This base carries the labware and sliding column of a benchtop pipettor; 200 are needed a year. From the middle labware centre on the top face (x right, y rear), 127.76 × 85.48 mm labware stands at x = 0 and 140; a rack holder takes M3 screws at x = −185 and −95, y = −30 and 45.7; a 430 × 30 mm rail centred on x = 0, y = 82.5 takes eleven M4 screws at 40 mm pitch; its stops take M4 at x = ±220, y = 63.5; a notched strip takes M3 at x = ±30, ±90 and ±150, y = 103.5; and 6 mm posts, screwed from below with M3, stand at x = 60.5 and 200.5, y = 50. The top lies 12 mm above the bench on 12 × 3 mm rubber pads, reagents spill on it, about 7 kg travels ±155 mm along the rail, and tip loading presses 200 N on the rack while lifting the rail.

Tip loading bends the plate between rack and rail, and the travelling column tries to tip it. I mill it from 6061-T6 plate, which needs no tool at 200 a year and puts every seat in one piece.

The edge is 6 mm thick. Under the rail and labware a slab brings it to 10 mm, which is (10/6)³ = 4.6 times as stiff. The two nests leave 8 mm of it, still (8/6)³ = 2.4 times. Four pads sit under this slab at x = ±217 mm, 62 mm beyond the column's last position. Two more sit under feet at the front corners, on either side of a hollow front edge.

The two nests are 128.3 × 86 mm and 2 mm deep, about 0.5 mm larger than the labware each way. Round reliefs of 8 mm clear its corners. The posts stand 4.5 mm deep in reamed seats, so their screws don't have to locate them. Threaded holes for rail, stops, strip and rack holder run right through, so a spill drains instead of standing in them. Spilt bleach or salt solution pits bare 6061, so the plate is clear anodised, 10 µm thick, and sealed. This would narrow the reamed post seats by about 10 µm, so they are plugged in the bath to keep their size. The posts go in greased, so that no spill reaches the bare seats. Bleach is alkaline and eats into the anodic film too, so it must still be wiped off at once.

The model, in build123d:

```python
"""Deck, clear anodised 10 µm thick and sealed, with the reamed post seats plugged."""

import math
from typing import NamedTuple
from build123d import *

UP = (0, 0, 1)
DOWN = (0, 0, -1)
RIGHT = (1, 0, 0)
FRONT = (0, -1, 0)
SIDES = (-1, 1)
ON_BASE = (Align.CENTER, Align.CENTER, Align.MIN)
PITCH = {3: 0.5, 4: 0.7, 5: 0.8, 6: 1, 8: 1}
CLEAR = {3: 3.4, 4: 4.5, 5: 5.5}
CBORE = {3: 6, 4: 7.5}
DRILL_POINT, LEAD_IN = 140, 0.4
STATION = 140
DECK_Z, DECK_T, DECK_HALF, DECK_FRONT, DECK_REAR, DECK_R, DECK_EDGE = 12, 6, 229, -98, 117, 12, 0.8
EDGE_BREAK = 0.3  # on the deck's other edges that a hand meets
TOE_X, BAY_X, BAY_Y, BAY_MIDDLE, TOE_R = 148, 129, -83, -62, 18
FOOT_X, FOOT_H, FOOT_FLAT, FOOT_R, FOOT_W = 187, 5, 16, 25, 26
SLAB_T, SLAB_FRONT, SLAB_INSET = 10, -45, 3
PAD_D, PAD_T = 12, 3
NEST_L, NEST_W, NEST_DEPTH, RELIEF_D, RELIEF_IN = 128.3, 86, 2, 8, 1.5  # pockets for the ANSI/SLAS footprint
RETAINER_SCREW_X, RETAINER_SCREW_Y, RACK_STOP_Y = 45, -30, 45.7
POST_X = 60.5
POST_Y = 50
POST_D = 6
POST_SEAT = 4.5
POST_SCREW_SUNK = 2
RAIL_Y = 82.5
RAIL_PITCH = 40
RAIL_SCREWS = 11
STOP_X = 220
STOP_Y = 63.5
STRIP_SCREW_Y = 103.5
STRIP_SCREW_X = (-150, -90, -30, 30, 90, 150)


class Holes(NamedTuple):
    """Like holes in one face: where they start, the way the face looks, and what each tool cuts."""

    at: list
    out: tuple
    drill: float
    depth: float
    through: bool = False
    flat: bool = False
    cbore: tuple = None
    sink: float = None
    tap: tuple = None
    ream: tuple = None


def level(points, z):
    return [(x, y, z) for x, y in points]


def pocketed(at, out, d, depth):
    return Holes(at, out, d, depth, flat=True)


def clearance(at, out, m, thickness, sunk=0):
    return Holes(at, out, CLEAR[m], thickness, through=True, cbore=(CBORE[m], sunk) if sunk else None)


def tapped(at, out, m, depth, through=False):
    return Holes(at, out, round(m - PITCH[m], 1), depth + (0 if through else 3 * PITCH[m]), through, tap=(m, depth))


def reamed(at, out, d, depth, through=False):
    return Holes(at, out, d - (0.3 if d < 13 else 0.5), depth, through, flat=not through, sink=d + 2 * LEAD_IN, ream=(d, depth - (0 if through else 0.5)))


def places(at, out, lift=0):
    return [Plane(Vector(p) + Vector(out) * lift, z_dir=out).location for p in at]


def cutter(h):
    """All that the tools take out of one hole, along -z."""
    with BuildPart() as tool:
        for d, depth in filter(None, ((h.drill, h.depth), h.cbore, h.tap, h.ream)):
            with Locations((0, 0, -depth)):
                Cylinder(d / 2, depth, align=ON_BASE)
        if h.sink:
            with Locations((0, 0, -h.sink / 2)):
                Cone(0, h.sink / 2, h.sink / 2, align=ON_BASE)
        if not (h.through or h.flat):
            point = h.drill / 2 / math.tan(math.radians(DRILL_POINT / 2))
            with Locations((0, 0, -h.depth - point)):
                Cone(0, h.drill / 2, point, align=ON_BASE)
    return tool.part


def drill(groups):
    """Cuts these holes in the part that is being built."""
    for h, tool in [(h, cutter(h)) for h in groups]:
        with Locations(*places(h.at, h.out)):
            add(tool, mode=Mode.SUBTRACT)


def both(half):
    return -half, half


def mirrored(half):
    """A closed outline from its right half."""
    return half + [(-x, y) for x, y in reversed(half)]


def outline(points, radius=0, corners=None):
    """A polygon, with all corners or the numbered ones rounded."""
    with BuildSketch() as sketch:
        with BuildLine():
            Polyline(*points, close=True)
        make_face()
        if radius:
            chosen = [points[k] for k in corners] if corners else points
            fillet([v for v in sketch.vertices() if any(math.dist((v.X, v.Y), p) < 0.01 for p in chosen)], radius)
    return sketch.sketch


def rectangle(x, y, radius=0):
    return outline([(x[0], y[0]), (x[1], y[0]), (x[1], y[1]), (x[0], y[1])], radius)


RAIL_HOLES = [((k - (RAIL_SCREWS - 1) / 2) * RAIL_PITCH, RAIL_Y) for k in range(RAIL_SCREWS)]
STOPS = [(s * STOP_X, STOP_Y) for s in SIDES]
DEPTH_POSTS = [(POST_X + x, POST_Y) for x in (0, STATION)]
STRIP_SCREWS = [(x, STRIP_SCREW_Y) for x in STRIP_SCREW_X]
RETAINER_SCREWS = [(s * RETAINER_SCREW_X, RETAINER_SCREW_Y) for s in SIDES]
RACK_STOPS = [(s * RETAINER_SCREW_X, RACK_STOP_Y) for s in SIDES]
FEET = [(s * FOOT_X, DECK_FRONT + FOOT_W / 2) for s in SIDES]
SLAB_R = DECK_R - SLAB_INSET
SLAB_PADS = [(s * (DECK_HALF - DECK_R), y) for s in SIDES for y in (SLAB_FRONT + SLAB_R, DECK_REAR - DECK_R)]
RELIEFS = [(x + a * (NEST_L / 2 - RELIEF_IN), b * (NEST_W / 2 - RELIEF_IN)) for x in (0, STATION) for a in SIDES for b in SIDES]
FOOT_RUN = 2 * math.sqrt(FOOT_R**2 - (FOOT_R - FOOT_H / 2) ** 2)


def drained(points, m, depth):
    """Tapped so deep into the deck and drilled on through it, so that no spill stands in the thread."""
    return tapped(level(points, 0), UP, m, depth)._replace(depth=SLAB_T, through=True)


DECK_HOLES = [drained(RAIL_HOLES + STOPS, 4, 9), drained(STRIP_SCREWS + [(x - STATION, y) for x, y in RETAINER_SCREWS + RACK_STOPS], 3, 7),
              clearance(level(DEPTH_POSTS, 0), UP, 3, SLAB_T), reamed(level(DEPTH_POSTS, 0), UP, POST_D, POST_SEAT),
              pocketed(level(DEPTH_POSTS, -SLAB_T), DOWN, 6.5, POST_SCREW_SUNK), pocketed(level(RELIEFS, 0), UP, RELIEF_D, NEST_DEPTH),
              *(pocketed(level(points, -t), DOWN, PAD_D + 0.5, t + PAD_T - DECK_Z) for points, t in ((FEET, DECK_T + FOOT_H), (SLAB_PADS, SLAB_T)))]


def deck_outline():
    with BuildSketch() as deck:
        with BuildLine():
            ThreePointArc((-BAY_X, BAY_Y), (0, BAY_MIDDLE), (BAY_X, BAY_Y))
            Polyline(*mirrored([(BAY_X, BAY_Y), (TOE_X, DECK_FRONT), (DECK_HALF, DECK_FRONT), (DECK_HALF, DECK_REAR)]))
        make_face()
        fillet([v for v in deck.vertices() if abs(v.X) <= TOE_X + 0.1], TOE_R)
        fillet([v for v in deck.vertices() if abs(v.X) > DECK_HALF - 0.1], DECK_R)
    return deck.sketch


def slab_outline():
    return rectangle(both(DECK_HALF - SLAB_INSET), (SLAB_FRONT, DECK_REAR - SLAB_INSET), SLAB_R)


def nest_outline(x):
    return rectangle((x - NEST_L / 2, x + NEST_L / 2), both(NEST_W / 2), RELIEF_D / 2 - 0.5)


def nest_rim(x):
    """With the reliefs in its corners."""
    nest = nest_outline(x)
    with BuildSketch() as rim:
        add(nest)
        with Locations(*[p for p in RELIEFS if abs(p[0] - x) < NEST_L / 2]):
            Circle(RELIEF_D / 2)
    return rim.sketch


def foot_profile():
    """A foot from the front: a flat sole that runs out into the plate in two arcs a side."""
    with BuildSketch() as foot:
        with BuildLine():
            sole = Line((0, -FOOT_H), (FOOT_FLAT / 2, -FOOT_H))
            rise = TangentArc(sole @ 1, ((FOOT_FLAT + FOOT_RUN) / 2, -FOOT_H / 2), tangent=sole % 1)
            run = TangentArc(rise @ 1, (FOOT_FLAT / 2 + FOOT_RUN, 0), tangent=rise % 1)
            Polyline(run @ 1, (FOOT_FLAT / 2 + FOOT_RUN, 1), (0, 1), sole @ 0)
        make_face()
        mirror(about=Plane.YZ)
    return foot.sketch


with BuildPart() as deck:
    extrude(deck_outline(), -DECK_T)
    chamfer(deck.faces().sort_by(Axis.Z)[-1].edges(), DECK_EDGE)
    chamfer(deck.faces().sort_by(Axis.Z)[0].edges(), EDGE_BREAK)
    extrude(slab_outline(), SLAB_T, dir=DOWN)
    chamfer(deck.faces().sort_by(Axis.Z)[0].edges(), EDGE_BREAK)
    for x, y in FEET:
        extrude(Plane((x, y, -DECK_T), RIGHT, FRONT) * foot_profile(), FOOT_W / 2, both=True)
    for x in (0, STATION):
        extrude(nest_rim(x), -NEST_DEPTH, mode=Mode.SUBTRACT)
    chamfer([e for rim in deck.faces().sort_by(Axis.Z)[-1].inner_wires() for e in rim.edges()], EDGE_BREAK)
    drill(DECK_HOLES)

result = deck.part
```
